The fixed contact of our 12 kV disconnector is an upright copper jaw on top of a post insulator. We need the foot that holds the jaw and passes its current to the line terminal. There are three per unit, so 1,800 a year.

Datum is the post's axis in its top face, with x along the line.

- Post: steel top 52 mm round, with four M6 threads at x ±10, y ±15.
- Jaw: 40 mm along x and 10 mm thick, centred, its lower end level with the post's top.
- Line terminal: a flat copper pad 50 mm wide that lies on the foot and takes the same four screws. It ends at x 25 on one side and runs on to the line on the other. Its opening round the jaw is 11 mm wide and starts at x -22, so it doesn't touch the jaw.

The joint carries 630 A for good and 20 kA for 4 s, bare in rain and dew. Two blades squeeze the jaw from both sides and rub along it at each of 2,000 operations.

Because the terminal doesn't touch the jaw, all the current has to pass through this foot. That asks for a large joint on the jaw and a large flat face under the terminal.

The foot is a 50 x 50 x 6 mm plate of ETP copper, laser-cut. Its central slot is 40.1 x 10.1 mm, which leaves a narrow gap for silver braze all round the jaw. At 6 mm thickness the joint measures 2 x (40 + 10) x 6 = 600 mm², so 630 A makes about 1 A/mm². The brazed joint also holds the jaw upright as the blades rub along it.

The top face touches the terminal over about 1,800 mm² once opening and holes are taken off. Four 6.6 mm holes let the post's screws clamp terminal and foot together. About 6.6 mm of copper remains between each hole and the slot.

Jaw and foot are silver-plated after brazing, so that the clamped face stays conductive outdoors.

The part in OpenSCAD (millimetres):

```openscad
// Jaw foot.

$fn = 96;

CLEAR_M6 = 6.6;
POST_BOLTS = [for (a = [-1, 1], b = [-1, 1]) [a * 10, b * 15]];
JAW_FOOT = [50, 50, 6];
JAW_T = 10;
JAW_W = 40;
CORNER_R = 4;
eps = 0.01;

// Round holes through the foot.
module holes(d, spots) {
    for (p = spots)
        translate([p[0], p[1], -eps])
            cylinder(d = d, h = JAW_FOOT[2] + 2 * eps);
}

difference() {
    linear_extrude(JAW_FOOT[2])
        offset(r = CORNER_R)
            square([JAW_FOOT[0] - 2 * CORNER_R, JAW_FOOT[1] - 2 * CORNER_R], center = true);

    translate([0, 0, JAW_FOOT[2] / 2])
        cube([JAW_W + 0.1, JAW_T + 0.1, JAW_FOOT[2] + 2 * eps], center = true);

    holes(CLEAR_M6, POST_BOLTS);
}
```
